This pinion takes the drive from a micro servo's motor to the first gear. Heights are in mm from the pinion's lower end.
1. Shaft: 0.8 mm steel, ending at height 2.0, with a straight knurl of 0.88 mm from height 0.3 to 1.5.
2. Mating wheel: acetal, 49 teeth, module 0.2, pressure angle 20°, profile shift −1.55, tip diameter 9.56, at 5.6 mm centres, from height 0.25 to 1.15.
3. The pinion has 9 teeth.
4. Another wheel turns above it from height 2.95.
5. With the motor, it passes up through a 3.0 mm hole.
6. It carries 1 mN m at stall and runs at up to 31,000 rpm in a little grease.
7. 300,000 a year, pushed on by hand press.

Nine teeth would be undercut below a profile shift of about (17 − 9)/17 = 0.47. I use +0.7, which also suits the wheel's −1.55 at these centres. The tip diameter is 2.39 mm, so the pinion passes the 3.0 mm hole.

The wall between root and bore is only 0.385 mm. Nylon fills that when moulded and runs well on an acetal wheel. The tooth load is small: 1 mN m at a working radius of 0.87 mm is 1.15 N.

The bore is 0.79 mm, which stretches the nylon by 1.3 % on the plain shaft. Heat and damp can relax so light a press, so the knurl is there to carry the torque. The bore is blind and 2.0 mm deep, which makes the shaft's end the stop in the hand press. The closed end, 0.5 mm thick, takes the gate in its middle and feeds all the teeth evenly. The total height of 2.5 mm stays 0.45 mm under the wheel above.

The part in OpenSCAD (millimetres):

```openscad
// Motor pinion.

$fn = 96;
EPS = 0.01;

WALL = 1.05;
DECK = 16;
SMALL_LEAD_IN = 0.1;  // the small one where a wall has no room for more

// the pinion's mesh with its wheel; contact ratio 1.42
MODULE = 0.2;
PINION_TEETH = 9;
CENTRES = 5.6;
SHIFT = 0.7;
PINION_TIP = 2.39;
WHEEL_TIP = 9.56;

PRESSURE_ANGLE = 20;
BACKLASH = 0.1;  // in modules; it comes off the pinions
TIP_ROOM = 0.2;  // in modules
MOTOR_Z = DECK - WALL;  // the can's front bears on the deck
SHAFT_D = 0.8;
SHAFT_OUT = 3;
// nylon, which fills its thin wall and runs well on acetal; its bore is stretched by 1.3 % and grips over 2 mm
PINION_Z = 15.95;
PINION_HIGH = 2.5;
PINION_PRESS = 0.01;

STEPS = 16;  // along each flank and each root
DEGREES = 180 / PI;  // in a radian

function involute(angle) = tan(angle) * DEGREES - angle;

function point(r, a) = [r * cos(a), r * sin(a)];

function root_radius(centres, mating_tip) = centres - mating_tip / 2 - TIP_ROOM * MODULE;

// The lead-in of a hole of diameter d that opens down at z = 0.
module mouth(d, size) {
    translate([0, 0, -EPS])
        cylinder(h = size + 2 * EPS, r1 = d / 2 + size + EPS, r2 = d / 2 - EPS);
}

// Involute teeth with half ellipses as roots; one tooth points to +x.
module toothed(teeth, mod, shift, tip_r, root_r, thinned) {
    base_r = mod * teeth / 2 * cos(PRESSURE_ANGLE);
    foot_r = max(base_r, root_r + 0.25 * mod);
    at_base = (90 + (2 * shift * tan(PRESSURE_ANGLE) - thinned) * DEGREES) / teeth
        + involute(PRESSURE_ANGLE);
    foot_roll = sqrt(max(0, pow(foot_r / base_r, 2) - 1));
    tip_roll = sqrt(pow(tip_r / base_r, 2) - 1);
    // radius, half the tooth's angle
    flank = [for (k = [0:STEPS])
        let (t = foot_roll + (tip_roll - foot_roll) * k / STEPS)
        [base_r * sqrt(1 + t * t), at_base - t * DEGREES + atan(t)]];
    pitch = 360 / teeth;
    half_gap = pitch / 2 - flank[0][1];
    root = [for (k = [1:STEPS - 1])
        let (a = k * 180 / STEPS)
        [foot_r - (foot_r - root_r) * sin(a), -half_gap * cos(a)]];

    polygon([for (k = [0:teeth - 1])
        let (middle = k * pitch)
        each concat(
            [for (p = flank) point(p[0], middle - p[1])],
            [point(tip_r, middle)],
            [for (i = [STEPS:-1:0]) point(flank[i][0], middle + flank[i][1])],
            [for (p = root) point(p[0], middle + pitch / 2 + p[1])]
        )]);
}

module pinion_teeth() {
    toothed(PINION_TEETH, MODULE, SHIFT, PINION_TIP / 2, root_radius(CENTRES, WHEEL_TIP), BACKLASH);
}

module motor_pinion() {
    difference() {
        linear_extrude(PINION_HIGH) pinion_teeth();
        // a blind bore, so that the closed end can be gated and feeds the teeth; the shaft's end is its stop
        translate([0, 0, -EPS])
            cylinder(h = MOTOR_Z + SHAFT_OUT - PINION_Z + EPS, d = SHAFT_D - PINION_PRESS);
        mouth(SHAFT_D - PINION_PRESS, SMALL_LEAD_IN);
    }
}

motor_pinion();
```
